This pivot carries one side of a toy robot's shoulder: it is fixed in the upper arm and turns in a cheek of the turret. From the arm's middle plane outward, the cheek's 10.2 mm bore runs from 10.3 to 14.2 mm, then widens to 16.6 mm as far as the sunk face round it at 17.0 mm; the cheek's rim stands out to 17.9 mm. The arm's own bore tapers by 0.6° a side, from 10.0 mm at the arm's face, 10 mm out, to a web 4 mm beyond the middle plane. The web is 2 mm thick with a 2.9 mm hole, and a cap with a 2.1 mm pilot hole waits behind it. The bearing sees 24 N in use and about 120 N in misuse, over 45° of slow movement. A child fits it with a screwdriver; 100,000 a year.

The pin has to turn in ABS without grease and come straight from the mould, so acetal it is.

It follows the arm's taper: 10.0 mm under the head and 9.6 mm at the tip, 18.4 mm further on. That is the draft the mould needs anyway, and it leaves 0.1 mm in the arm and 0.2 to 0.3 mm in the cheek. In misuse the bearing carries 120 / (10 × 3.9) = 3.1 MPa.

A 14 mm head, 2.6 mm thick, drops into the cheek's recess and ends flush with the face round it, 0.9 mm inside the rim. It keeps the arm from sliding sideways.

A solid 10 mm pin would sink and cool slowly. This one is hollow, with walls near 2 mm. A 2 mm floor at the tip has a 2.9 mm hole, so a tapping screw goes down inside, through the web and into the cap, and clamps the pin to the arm.

The part in FreeCAD (millimetres):

```python
"""Shoulder pin."""

from math import radians, tan
import FreeCAD as App
import Part
from FreeCAD import Vector

DRAFT = 0.6
TAPER = tan(radians(DRAFT))
THROUGH = 2.9
PIN_D = 10
SHOULDER_HEADS = (-14.4, 19.6)
SHOULDER_WEB = (4, 6)


def turned(profile):
    """Revolves corners (radius, level) about the x axis."""
    points = [Vector(level, radius, 0) for radius, level in profile]
    face = Part.Face(Part.makePolygon(points + points[:1]))
    return face.revolve(Vector(0, 0, 0), Vector(1, 0, 0), 360)


def tube_pin(head_d, head, seat):
    """A hollow pin along x, with the seat of a screw in its floor."""
    tip = PIN_D / 2 - (seat - head) * TAPER
    return turned([(head_d / 2 - 0.8, head - 2.6), (head_d / 2, head - 1.8), (head_d / 2, head), (PIN_D / 2, head), (tip, seat - 0.6), (tip - 0.6, seat),
                   (THROUGH / 2, seat), (THROUGH / 2, seat - 2), (2.9, seat - 2), (3.3, head - 1.6), (4.2, head - 2.6)])


def make_shoulder_pin():
    return tube_pin(14, SHOULDER_HEADS[0], SHOULDER_WEB[0])


result = make_shoulder_pin()
Part.show(result)
```
